The lid of our laser cutter is a 1.5 mm steel skin with two large windows side by side. Only a 100 mm strip of skin is left between them, and people lean on it. Stiffen that strip.

Measured from the lid's front, a 20 x 20 mm steel tube crosses the lid with its rear face at 150 mm. Another, at the hinges, has its front face at 1,012 mm. Both are welded against the skin's underside. The window panes and their clamps leave 52 mm of free width along the strip's middle, and there is 30 mm of height under the skin before moving parts.

Take 200 N of hand load at mid length. Keep it light, since the operator lifts the lid. The lid is coated after welding. One for each machine, 300 a year.

The strip by itself has almost no stiffness over 862 mm, so it needs a beam under it that reaches from one cross tube to the other. Square S235 tube, 20 x 20 with a 2 mm wall, does this for under 1 kg. It is sawn square to 862 mm, the exact gap, and welded to both tubes and to the skin.

Its 20 mm height matches the cross tubes, so all three lie flat against the skin with their undersides level. It leaves 16 mm on each side for the window panes and 10 mm of height over the moving parts.

With 200 N in the middle, the tube alone sees 200 x 862 / 4 / 725 = 59 MPa and bends 1.8 mm. The ends are plain cuts: nothing is screwed to this tube, so it has no holes.

The model, in CadQuery:

```python
"""Lid middle tube."""

import cadquery as cq

TUBE = 40
HINGE_Y = 1040
HINGE_HOLE = (15, 18)
LID_TUBE = 20
LID_FRONT_TUBE = 140


def box_tube(length, width=TUBE, height=TUBE, wall=2):
    """A square tube along Y, centred on the origin."""
    outer = (
        cq.Workplane("XZ")
        .rect(width, height)
        .extrude(length / 2, both=True)
        .edges("|Y")
        .fillet(1.5 * wall)
    )
    inner = (
        cq.Workplane("XZ")
        .rect(width - 2 * wall, height - 2 * wall)
        .extrude(length / 2, both=True)
        .edges("|Y")
        .fillet(wall / 2)
    )
    return outer.cut(inner)


def make_lid_middle_tube():
    return box_tube(HINGE_Y - HINGE_HOLE[1] - LID_FRONT_TUBE - LID_TUBE, LID_TUBE, LID_TUBE)


result = make_lid_middle_tube()
```
